- Fixed core of a hand slide valve that grips or releases a slab. The sleeve on it either joins vacuum tank and pad, or shuts the tank and vents the pad; the tank must shut first.
- Datum: the core's tank end. Two plates, 100 mm apart, hold it by G1/4 elbows that reach 7 mm into each end. The tubes have a 6.5 mm bore.
- Sleeve: 30 mm bore, 68 mm long, with O-rings of 2 mm cord, in grooves 33.4 mm in diameter, at 24, 53 and 65 mm from its tank end. Released, it rests on the plate at 0. Gripping, it stands 23 mm further on and needs a stop.
- While gripping, a sprung 7.9 mm button, 9.1 mm long, must stand in the sleeve's way; pressed in by 3.2 mm, it must let the sleeve pass. An M3 x 8 set screw, driven from the tank end, retains it by a flat that runs from 1 to 7.5 mm from its inner end.
- 80 kPa of vacuum, 50 N by hand, wet dust.
- 300 a year.

- It is turned from 303 hexagon bar, which cuts well and stands the wet. 9 mm of the 32 mm hexagon stay at the pad end, for a spanner and as the sleeve's stop at 68 + 23 = 91 mm.
- A blind 7 mm bore from each end opens through four 3.5 mm holes. 4 x 3.5² = 7², so they are as wide as the bore.
- The tank's holes lie at 50 mm. In use the first ring never passes 47 and the middle one never comes below 53, so no ring is cut on them. But the sleeve goes on over the tank end, and its rings then cross the button's pocket and these holes. In its 33.4 mm groove the 2 mm cord reaches in to 29.4 mm, which is 0.23 mm below the core's surface, so sharp edges could cut it. These edges are therefore rounded by 0.2 mm.
- The pad's holes lie at 77.5 mm in a 28 mm waist. While gripping, the middle ring stands over it at 76, and air passes beneath.
- On release, that ring is back on the full 29.86 mm after 3 mm. The third reaches the waist's ramp only after 6, so the tank shuts first.
- The button's 8 mm pocket ends at 21.8 mm, just short of the gripping sleeve.

The model, in build123d:

```python
"""Valve core. Origin: the tank end. Two blind bores open through cross holes, which the sleeve joins or parts."""

from math import radians, tan
from build123d import *

G14 = (13.16, 1.337)
CLEAR_M3 = 3.4
EDGE = 0.5  # chamfer of turned pieces
CORE_D = 30
CORE_L = 100
CORE_COLLAR = 9
CORE_FLATS = 32
TANK_HOLE_AT, PAD_HOLE_AT, CROSS_HOLE, CORE_BORE, CORE_TAP = 50, 77.5, 3.5, 7, 10  # the first two are places, from the tank end
WAIST_D, WAIST_L, WAIST_RAMP = 28, 4, 2.5  # air passes under an O-ring that stands over it
SAFETY_AT = 17.8
SAFETY_D = 8
SAFETY_FLOOR = 5
SAFETY_SCREW_R = 10.7
SAFETY_SCREW = (3, 8)
SAFETY_SCREW_SUNK = 6
HOLE_ROUND = 0.2  # on the edges that the sleeve's O-rings cross as it goes on
X, Y, Z = Vector(1, 0, 0), Vector(0, 1, 0), Vector(0, 0, 1)
UP = (Align.CENTER, Align.CENTER, Align.MIN)
SIDES = (-1, 1)
CORE_R = CORE_D / 2 - 0.07
WAIST = [(r, PAD_HOLE_AT + s * (WAIST_L / 2 + out)) for s in SIDES for r, out in ((WAIST_D / 2, 0), (CORE_R, WAIST_RAMP))[::s]]


def on(at, way, x=None):
    """A place whose z axis points along way."""
    return Plane(Vector(at), x_dir=x, z_dir=way).location


def drill(at, way, d, deep, point=False):
    """A hole in the piece being built; its floor is flat, or with point the drill's cone."""
    with Locations(on(at, way)):
        Cylinder(d / 2, deep, align=UP, mode=Mode.SUBTRACT)
        if point:
            with Locations((0, 0, deep)):
                Cone(d / 2, 0, 0.3 * d, align=UP, mode=Mode.SUBTRACT)


def core_hole(thread, deep=0):
    """The tap drill, and how far it goes for a thread of this depth."""
    d, pitch = thread
    return round(d - pitch, 1), round(deep + 1.7 * pitch, 1)


def tap(at, way, thread, deep, point=True):
    """A blind tapped hole, with the core drilled on under the tap's tip."""
    drill(at, way, thread[0], deep)
    drill(at, way, *core_hole(thread, deep), point)


def hexagon(flats, start, high):
    with BuildSketch(Plane.XY.offset(start)) as outline:
        RegularPolygon(flats / 2, 6, major_radius=False)
    extrude(outline.sketch, high)


def half_section(*points):
    """The (radius, z) outline of a turned piece."""
    with BuildSketch(Plane.XZ) as outline:
        Polygon(*points, align=None)
    return outline.sketch


def turned_hexagon(flats, start, high):
    """Hexagon bar with its corners turned off at both ends."""
    r, end, drop = flats / 2 - EDGE, start + high, flats / 10
    out = r + drop / tan(radians(30))
    with BuildPart() as bar:
        hexagon(flats, start, high)
        revolve(half_section((0, start), (r, start), (out, start + drop), (out, end - drop), (r, end), (0, end)), Axis.Z, mode=Mode.INTERSECT)
    return bar.part


collar = CORE_L - CORE_COLLAR
with BuildPart() as core:
    # Turned by 45 degrees, so that the surface's seam runs clear of the holes
    revolve(Rot(0, 0, 45) * half_section((0, 0), (WAIST_D / 2, 0), (CORE_R, WAIST_RAMP), *WAIST, (CORE_R, collar), (0, collar)), Axis.Z)
    add(turned_hexagon(CORE_FLATS, collar, CORE_COLLAR))
    for end, way, z in ((0, Z, TANK_HOLE_AT), (CORE_L, -Z, PAD_HOLE_AT)):
        tap((0, 0, end), way, G14, CORE_TAP, point=False)  # G1/4 port
        drill((0, 0, end), way, CORE_BORE, abs(z - end) + CROSS_HOLE, point=True)
        for cross in (X, Y):
            drill(Z * z - cross * CORE_D, cross, CROSS_HOLE, 2 * CORE_D)
    drill((SAFETY_FLOOR, 0, SAFETY_AT), X, SAFETY_D, CORE_D)
    drill((SAFETY_SCREW_R, 0, 0), Z, SAFETY_SCREW[0], SAFETY_AT)
    drill((SAFETY_SCREW_R, 0, 0), Z, CLEAR_M3, SAFETY_SCREW_SUNK, point=True)
    outside = core.faces().sort_by(SortBy.AREA)[-1]  # with the button's pocket and the tank's holes
    fillet(outside.edges().filter_by(GeomType.LINE, reverse=True).filter_by(GeomType.CIRCLE, reverse=True), HOLE_ROUND)

result = core.part
```
